Two of these face each other in a sack gripper and swing 55° to close under sacks up to 400 mm across and 150 kg in weight; 600 are needed a year. Each is welded to a 20 mm shaft, from which its neck slopes outward and 11° down when open, the two shafts being 250 mm apart, and takes up to 202 N m. From the middle of the shaft, an 8 mm link arm with a 19 mm hub radius stands at 0, an 8 mm lever plate, welded to the jaw, runs alongside from 86 to 94 mm on one side and on under the jaw as a rib past both bends, and the housing's inturned edges, 33 mm below the shaft, leave 105 mm free on either side for the jaw to swing through; the sacks are dusty and must not be cut.

A jaw has to be narrow where it passes the housing and wide where it holds the sack. One laser-cut 5 mm S355 plate, bent twice on the brake, gives both.

The neck runs from 86 mm on the lever's side to 100 on the other, so it clears the housing's edge by 5 mm. A notch 8.4 mm wide lets in the link arm. At that root the plate alone would see 202 N m / 740 mm³ = 273 MPa, and the lever beside it takes part of that.

Past the first bend the plate flares from 300 to 430 mm, to spread the grip along the sack. Bends of 48° and 33° between legs of 66, 92 and 91 mm make it hang almost upright when open, with 495 mm between the pair's lips, and curl underneath when shut. The lip's corners are rounded by 4 mm to spare the sack. That alone is not enough: the lip's long edges, the plate's sides and the rims of the holes would stay as sharp as the laser leaves them, and can cut a sack. So the sides, from the flare down, and the lip are rounded by 2 mm on both faces in one run, and the rims by 1 mm on the inner face, all while the plate is flat. The shoulders above the flare get their 2 mm by hand, once the lever is welded in against one of them. Nine 42 mm holes take out half a kilogram.

CAD program (CadQuery, mm):

```python
"""Jaw. The inner face of its neck is z = 0, and its root on the shaft's surface is x = 0.
The shaft's axis runs along Y at x = -10, z = 2.5; its middle is y = 0."""

import cadquery as cq

SHAFT_D = 20
JAW_T = 5
JAW_R = 5
JAW_W = 430
JAW_TOP_W = 300
JAW_LEGS, JAW_BENDS, SHOULDER, NECK_EDGE, NECK_R, LIP_R = (66, 92, 91), (-48, -33), 3, 100, 2.5, 4
JAW_HOLE, JAW_PITCH, JAW_ROWS = 42, 80, (4, 5)
EDGE_R, RIM_R = 2, 1  # spare the sack
LEVER_Y = -90
LEVER_T = 8
LEVER_HUB = 19
SYNC_NOTCH = (LEVER_HUB - SHAFT_D / 2 + 1.5, LEVER_T + 0.4)


def fold_planes(t, r, legs, bends):
    """The underside of each straight leg of a folded strip, at its start; the first lies on XY."""
    planes, here = [cq.Plane.XY()], cq.Location()
    for leg, bend in zip(legs, bends):
        centre = r + t if bend > 0 else -r
        here = (
            here
            * cq.Location((leg, 0, centre))
            * cq.Location((0, 0, 0), (0, 1, 0), -bend)
            * cq.Location((0, 0, -centre))
        )
        planes.append(cq.Plane(here))
    return planes


def fold_strip(t, r, legs, bends, width):
    planes = fold_planes(t, r, legs, bends)

    def spot(k, x, z):
        p = planes[k].toWorldCoords((x, 0, z))
        return p.x, p.z

    last = len(legs) - 1
    outline = cq.Workplane("XZ", origin=(0, width / 2, 0)).moveTo(*spot(0, 0, 0))
    for k, leg in enumerate(legs):
        outline = outline.lineTo(*spot(k, leg, 0))
        if k < last:
            outline = outline.tangentArcPoint(spot(k + 1, 0, 0), relative=False)
    outline = outline.lineTo(*spot(last, legs[last], t))
    for k in range(last, -1, -1):
        outline = outline.lineTo(*spot(k, 0, t))
        if k > 0:
            outline = outline.tangentArcPoint(spot(k - 1, legs[k - 1], t), relative=False)
    return outline.close().extrude(width)


_, upper, lower = fold_planes(JAW_T, JAW_R, JAW_LEGS, JAW_BENDS)
near = LEVER_Y + LEVER_T / 2
piece = fold_strip(JAW_T, JAW_R, JAW_LEGS, JAW_BENDS, JAW_W)

# neck, shoulders and flare
scrap = cq.Workplane(upper).workplane(offset=-JAW_W)
for edge, s in ((near, -1), (NECK_EDGE, 1)):
    scrap = scrap.polyline([
        (-JAW_W, edge),
        (SHOULDER, edge),
        (SHOULDER, s * JAW_TOP_W / 2),
        (JAW_LEGS[1] - SHOULDER, s * JAW_W / 2),
        (-JAW_W, s * JAW_W / 2),
    ]).close()
neck_corner = upper.toWorldCoords((SHOULDER, NECK_EDGE, 0)).toTuple()
scrap = (
    scrap.extrude(2 * JAW_W)
    .edges(cq.selectors.NearestToPointSelector(neck_corner))
    .fillet(NECK_R)
)
piece = piece.cut(scrap)

# for the link's arm
piece = piece.cut(cq.Workplane("XY").box(*SYNC_NOTCH, 3 * JAW_T, centered=(False, True, True)))

for panel, leg, count in zip((upper, lower), JAW_LEGS[1:], JAW_ROWS):
    holes = (
        cq.Workplane(panel)
        .center(leg / 2, 0)
        .rarray(JAW_PITCH, JAW_PITCH, 1, count)
        .circle(JAW_HOLE / 2)
        .extrude(JAW_T)
    )
    piece = piece.cut(holes)
    piece = piece.edges("%CIRCLE").filter(
        lambda e: abs(e.radius() - JAW_HOLE / 2) < 1e-3
        and abs(panel.toLocalCoords(e.Center()).z) < 1e-3
    ).fillet(RIM_R)  # on the inner face

piece = piece.edges("%LINE").filter(
    lambda e: abs(e.Length() - JAW_T) < 1e-3
    and abs(lower.toLocalCoords(e.Center()).x - JAW_LEGS[2]) < 1e-3
).fillet(LIP_R)

# Flare and sides, on both faces; from the sides the rounding runs on round the lip. The shoulders are rounded by hand after welding
piece = (
    piece.faces(cq.selectors.ParallelDirSelector(upper.zDir))
    .edges()
    .filter(lambda e: abs(e.Center().y) > JAW_TOP_W / 2)
    .fillet(EDGE_R)
)

result = piece
```
